- Passes the drive down from a mitre gear to the flange gear inside a robot's wrist.
- Datum: the mitre gears' apex, on this shaft's axis; all sizes run down from it.
- Mitre gear: bore 8.02 mm, from 11 to 23 mm, with an M4 set screw at 20 mm. A 0.5 mm shim lies under it.
- Ball bearing 8 × 19 × 6, from 23.5 to 29.5 mm.
- Needle bearing for a 12 mm shaft, without an inner ring, from 45 to 57 mm.
- Two washers that keep the bearings in lie from 57 to 57.8 mm and reach to 8.5 mm from the axis.
- Flange gear: 72 teeth, module 1, at 44 mm centres, from 59 to 73 mm; its main half is the lower 10 mm. Ratio 4.5:1.
- Peak torque 5.6 N m, both ways; the gear's springs add 123 N at the teeth.
- Greased. 1,000 a year.

With needles running straight on the shaft and small teeth beside them, the surface must be hard and the core tough. That means 16MnCr5, case-hardened on pinion and race, with race and bearing seat ground.

The ratio gives 16 teeth. Peak torque and springs together load them with 5.6 / 0.008 + 123 = 820 N, or 820 / (10 × 1 × 0.295) = 280 MPa at the root. The pinion is cut in one with the shaft, since little metal would be left round a bore. It is 14.5 mm long and stops 0.7 mm below the washers.

From there the shaft steps up through 12 mm for the needles and a 10.5 mm shoulder for the ball bearing to 8 mm for the mitre gear. A 0.5 mm flat takes the set screw; retaining compound carries most of the torque. Across the flat, the torque shears the shaft at about 68 MPa. The mitre gear overhangs the ball bearing, and its teeth push sideways with 5.6 / 0.0125 = 450 N, 10.5 mm above the flat's lower end: that bends the shaft at 450 × 10.5 / 41.4 = 114 MPa. Together they make √(114² + 3 × 68²) = 164 MPa, well under the 600 MPa or so at which the core yields.

It is 62 mm long, turned and then hobbed, with a centre hole in its upper end.

The model, in build123d:

```python
"""Layshaft."""

import math
from typing import NamedTuple
from build123d import *

TIGHT = 0.008  # a k5 shaft in its bearing


def polar(radius, angle, about=(0, 0)):
    return about[0] + radius * math.cos(math.radians(angle)), about[1] + radius * math.sin(math.radians(angle))


def tangents(circles, grow=0):
    """Where a band round circles (x, y, r) meets and leaves each one, anticlockwise; a negative r is a hollow."""
    normals = []
    for (x0, y0, r0), (x1, y1, r1) in zip(circles, circles[1:] + circles[:1]):
        normals.append(math.degrees(math.atan2(y1 - y0, x1 - x0) - math.acos((r0 - r1) / math.hypot(x1 - x0, y1 - y0))))
    arcs = []
    for (x, y, r), into, out in zip(circles, normals[-1:] + normals, normals):
        sweep = (out - into) % 360 - 360 * (r < 0)
        arcs.append([polar(r + grow, into + sweep * part, (x, y)) for part in (0, 0.5, 1)])
    return arcs


def band(circles, grow=0):
    """The face inside a band of straights and arcs round circles, grown by so much."""
    if len(circles) == 1:
        return Face(Wire.make_circle(circles[0][2] + grow, Plane(circles[0][:2])))
    arcs, edges = tangents(circles, grow), []
    for arc, following in zip(arcs, arcs[1:] + arcs[:1]):
        edges += [Edge.make_three_point_arc(*arc), Edge.make_line(arc[2], following[0])]
    return Face(Wire(edges))


def block(x0, x1, y0, y1, z0, z1):
    return Solid.make_box(x1 - x0, y1 - y0, z1 - z0, Plane((x0, y0, z0)))


LEAD_IN = 0.5
LIP_SLOPE = math.tan(math.radians(25))  # of the cone on which a shaft enters a lip seal (DIN 3760)


def spun(section):
    """The solid of a section (radius, z) about z."""
    return Solid.revolve(Face(Wire.make_polygon([(r, 0, z) for r, z in section])), 360, Axis.Z)


def remove(*solids):
    for solid in solids:
        add(solid, mode=Mode.SUBTRACT)


class Turned(NamedTuple):
    """A round piece from z = start up: the steps (diameter, z of its top) of its outside and of its bore."""

    start: float
    outside: list
    inside: list = []
    edge: float = LEAD_IN
    cones: tuple = (0, 0)  # what a seal's lead-in takes off the diameter of its lower and of its upper end

    def flank(self, steps, way):
        """Points (radius, z) up one flank, with every outer corner chamfered; way is 1 outside and -1 in the bore."""
        points, z = [], self.start
        for k, (d, top) in enumerate(steps):
            r = d / 2
            for end, other, turn in ((z, k - 1, 1), (top, k + 1, -1)):
                drop = (d - steps[other][0]) * way / 2 if 0 <= other < len(steps) else 99
                edge = min(self.edge, drop / 2, (top - z) / 3)
                cone = self.cones[turn < 0] / 2 if drop == 99 else 0
                if cone and way < 0:  # the rim between cone and bore may be narrow
                    edge = min(edge, 0.4 * (self.outside[min(turn, 0)][0] / 2 - cone - r))
                if cone and way > 0:
                    points += [(r - cone, end), (r, end + turn * cone / LIP_SLOPE)][::turn]
                elif drop > TIGHT:
                    points += [(r - way * edge, end), (r, end + turn * edge)][::turn]
                else:  # an inner corner, or the ramp onto a bearing's seat
                    points.append((r, end + turn * self.edge * (drop > 0)))
            z = top
        return points

    def section(self):
        bore = self.flank(self.inside, -1)[::-1] if self.inside else [(0, self.outside[-1][1]), (0, self.start)]
        return self.flank(self.outside, 1) + bore


def turn(piece):
    """Adds a turned body to the part that is being built."""
    revolve(Face(Wire.make_polygon([(r, 0, z) for r, z in piece.section()])), Axis.Z)


def involute(module, teeth, backlash):
    """Radius and half angle up one flank of a tooth, from its root to its tip."""
    pitch, pressure = module * teeth / 2, math.radians(20)
    base, root, tip = pitch * math.cos(pressure), pitch - 1.25 * module, pitch + module
    start = max(base, root)
    points = []
    for radius in [root] * (root < base) + [start + (tip - start) * part for part in (0, 0.35, 1)]:
        roll = math.acos(min(base / radius, 1))
        half = (math.pi * module - 2 * backlash) / (4 * pitch) + math.tan(pressure) - pressure - math.tan(roll) + roll
        points.append((radius, math.degrees(half)))
    return points


def gear_face(module, teeth, backlash):
    """The section of a spur gear, one tooth on x."""
    flank, edges = involute(module, teeth, backlash), []
    for k in range(teeth):
        rising, falling = ([polar(r, 360 * k / teeth + way * a) for r, a in flank] for way in (-1, 1))
        for run in (rising, falling):
            edges += [Edge.make_line(*run[:2])] * (len(run) > 3) + [Edge.make_three_point_arc(*run[-3:])]
        edges += [Edge.make_line(rising[-1], falling[-1]), Edge.make_line(falling[0], polar(flank[0][0], 360 * (k + 1) / teeth - flank[0][1]))]
    return Face(Wire(edges))


class Teeth(NamedTuple):
    module: float
    count: int
    start: float
    end: float
    backlash: float = 0.06

    @property
    def tip_d(self):
        return self.module * (self.count + 2)


def hob(teeth):
    """Cuts the gaps between the teeth out of the part that is being built."""
    gaps = band([(0, 0, teeth.tip_d / 2 + 2)]) - gear_face(teeth.module, teeth.count, teeth.backlash)
    extrude(Pos(0, 0, teeth.start) * gaps, teeth.end - teeth.start, dir=(0, 0, 1), mode=Mode.SUBTRACT)


FLAT = 0.5  # depth of the flats that set screws bear on
NK12 = (12, 19, 12)
B698 = (8, 19, 6)
SHIM = (8.1, 11.5, 0.5)
J6_PINION = Teeth(1, 16, -73, -58.5)
GEAR_ROOF = -57
MITRE = Teeth(1.5, 20, 11, 17.4, 0.01)
MITRE_BACK = 23
MITRE_SEAT = MITRE_BACK + SHIM[2]
MITRE_BORE = 8
UPPER_BEARING = -MITRE_SEAT - B698[2]
LAYSHAFT_BLANK = Turned(
    J6_PINION.start,
    [(J6_PINION.tip_d, J6_PINION.end), (NK12[0], GEAR_ROOF + NK12[2] + 1), (10.5, UPPER_BEARING), (B698[0] + TIGHT, -MITRE_SEAT), (MITRE_BORE, -MITRE.start)],
    edge=0.3,
)
LAYSHAFT_FLATS, CENTRE_HOLE = [(MITRE_BORE, -23, -17)], 3


def flats(places):
    return [block(d / 2 - FLAT, d, -d, d, start, end) for d, start, end in places]


with BuildPart() as shaft:
    turn(LAYSHAFT_BLANK)
    hob(J6_PINION)
    remove(spun([(0, -MITRE.start), (CENTRE_HOLE / 2, -MITRE.start), (0, -MITRE.start - CENTRE_HOLE * math.sqrt(3) / 2)]))
    remove(flats(LAYSHAFT_FLATS))

result = shaft.part
```
